- Leads the air from a robot vacuum's fan into a foam pad behind the outlet slots.
- Datum: floor under the robot's centre; x outward to the left side, y to the rear, z up, mm.
- Fan nozzle: 16 × 18 outside, 13 × 15 inside, y 47.5 to 63.5, z 38 to 56, ending at x 129.
- Foam pad: 29.4 × 32, y 36 to 65.4, z 34 to 66, with its near face at x 138.
- A wheel housing stands in front, up to y 39.5, and reaches out to x 134.4.
- Warm, filtered air from a 45 W fan. No load but the foam's weight.
- Slower air in the foam means less noise and less back pressure.
- One per robot, 100,000 a year.

Only 9 mm lie between nozzle and foam, so this is a short funnel. It starts with a collar 2.7 mm long that slips over the nozzle with 0.05 mm of play a side and is bonded there. From 16.1 × 18.1 mm it widens to 26 × 28.6 mm inside. That is 3.8 times the area of the nozzle's 13 × 15 mm opening, and the air slows in proportion.

The steepest wall flares at about 47°, and air would not follow that by itself. The foam's resistance has to spread it over the face. A gentler funnel would need more length than there is.

The wide end is as large outside as the pad, so its 1.7 mm rim is what the foam is bonded to. The front wall slants past the corner of the wheel housing.

ABS is enough for warm air. The funnel opens one way only, so it moulds without slides, gated at the wide rim.

The part in build123d (millimetres):

```python
"""Exhaust duct. Widens the air's way to 3.8 times the opening of the fan's nozzle, ahead of the foam."""

from build123d import *

FAN, FAN_R, FAN_Z = (98, 78), 30.5, 38
NOZZLE_X, EXHAUST_X, EXHAUST = 129, 138, (36, 65.4, 34, 66)


def join(*solids):
    add(list(solids))


def cut(*solids):
    add(list(solids), mode=Mode.SUBTRACT)


def rounded(shape, corners):
    """Rounds the corners nearest to each (x, y, radius)."""
    for x, y, r in corners:
        shape = shape.fillet_2d(r, [shape.vertices().sort_by_distance((x, y, 0))[0]])
    return shape


def outline(points):
    """A polygon through (x, y) or (x, y, corner radius)."""
    return rounded(Face(Wire.make_polygon([p[:2] for p in points])), [p for p in points if len(p) > 2 and p[2]])


def rect(x0, x1, y0, y1, r=0):
    (x0, x1), (y0, y1) = sorted((x0, x1)), sorted((y0, y1))
    return outline([(x0, y0, r), (x1, y0, r), (x1, y1, r), (x0, y1, r)])


nozzle = (FAN[1] - FAN_R - 0.05, FAN[1] - 14.45, FAN_Z - 0.05, 56.05)
ring = lambda x, size, grow: Plane.YZ.offset(x) * rect(size[0] - grow, size[1] + grow, size[2] - grow, size[3] + grow).outer_wire()
funnel = lambda wall: Solid.make_loft([ring(NOZZLE_X - 2.7, nozzle, wall), ring(NOZZLE_X, nozzle, wall), ring(EXHAUST_X, EXHAUST, wall - 1.7)], ruled=True)
with BuildPart() as duct:
    join(funnel(1.7))
    cut(funnel(0))

result = duct.part
```
